- Closes the service opening in the back of a headstock cover. Behind it are gears and a grease pump.
- The opening is 600 mm wide and 660 mm high, with 20 mm corners, in flat 3 mm sheet.
- Fixing points, measured from the middle of the opening: six M5 nuts in the sheet, at x = ±312.5 and y = -280, 0 and 280.
- Fine metal powder settles everywhere outside and must be kept off the gears.
- Loads: its own weight and a person leaning on it.
- Opened only for service, with hand tools.

A flat cover on the outside of the sheet is enough here: the door is opened rarely, so hinges and a latch would add parts without saving much time.

It is laser cut from 3.04 mm S235 and measures 650 x 710 mm, so it laps the opening by 25 mm on every side. That lap carries a foam strip against the powder, and it also leaves 12.5 mm from the screw line to the door's edge.

Six 5.5 mm holes match the nuts, and two more stand in the middle of the top and bottom edges. Corners are rounded to 10 mm for the hands that lift it off. At 650 x 710 x 3.04 mm it weighs about 11 kg, which one person can hold while starting the screws. There are no bends: eight screws hold all four edges down on the foam.

With the six side screws alone, the top and bottom edges would run free for 625 mm, and without a gasket any bow in the sheet would leave a gap that fine powder falls through to the gears. The two holes at x = 0, y = ±342.5 halve that run. The cover has no nuts for them yet, so its designer is asked for an M5 nut in the sheet behind each. Until both are in, the top and bottom edges are not held, and the door does not surely keep the powder out.

A soft closed-cell foam strip, 6 mm wide and 3 mm thick, is stuck on the door all round the lap, in the 9.75 mm between the opening and the screw holes. The screws are tightened until it is squeezed to about half, so that it can still follow a bow of about 1 mm; it does not spring back to its full 3 mm after long squeezing. Door, squeezed foam, sheet and a 2 mm nut then add up to 9.6 mm, which M5 x 10 screws reach through.

The part in build123d (millimetres):

```python
"""Headstock door."""

from build123d import *

CLEARANCE = {3: 3.4, 4: 4.5, 5: 5.5, 6: 6.6, 8: 9, 10: 11, 12: 13.5, 16: 17.5, 20: 22}
SHEET = 3.04
CUT = Mode.SUBTRACT
UP = Location()


def grid(xs, ys, z=0.0, way=UP):
    return [Pos(x, y, z) * way for x in xs for y in ys]


def pair(half):
    return (-half, half)


def within(frames, places):
    """The places, in each of the frames."""
    return [frame * place for frame in (frames if isinstance(frames, list) else [frames]) for place in places]


HOOD_DOOR_W = 600
HOOD_DOOR_H = 660
HOOD_DOOR_LAP = 25
HOOD_DOOR_HOLES = grid(pair((HOOD_DOOR_W + HOOD_DOOR_LAP) / 2), (-280, 0, 280))
HOOD_DOOR_HOLES += grid([0], pair((HOOD_DOOR_H + HOOD_DOOR_LAP) / 2))  # in the middle of the top and bottom edges


def rounds(stack, mode=Mode.ADD, at=UP, play=0.0):
    """Cylinders (diameter, from z, to z) on one axis."""
    for d, z0, z1 in stack:
        with Locations(*within(at, [Pos(0, 0, (z0 + z1) / 2)])):
            Cylinder(d / 2 + play, abs(z1 - z0) + 2 * play, mode=mode)


def drill(places, d, depth, rise=0.0):
    rounds([(d, -depth, rise)], CUT, places)


def oblong(length, width, radius=0.0, centre=(0, 0)):
    with BuildSketch() as sketch, Locations(centre):
        RectangleRounded(length, width, radius) if radius else Rectangle(length, width)
    return sketch.sketch


def prism(sketch, z0, z1, at=UP, mode=Mode.ADD, taper=0.0):
    face = (at * Pos(0, 0, z0) * sketch).faces()
    way = Plane(at).z_dir * (1 if z1 > z0 else -1)
    extrude([f if f.normal_at().dot(way) > 0 else -f for f in face], amount=abs(z1 - z0), taper=taper, mode=mode)


with BuildPart() as door:
    # The face at z = 0 looks to the cover, and a foam strip 6x3 is stuck on it between the opening and the holes
    prism(oblong(HOOD_DOOR_W + 2 * HOOD_DOOR_LAP, HOOD_DOOR_H + 2 * HOOD_DOOR_LAP, 10), 0, SHEET)
    drill(HOOD_DOOR_HOLES, CLEARANCE[5], 0, SHEET)

result = door.part
```
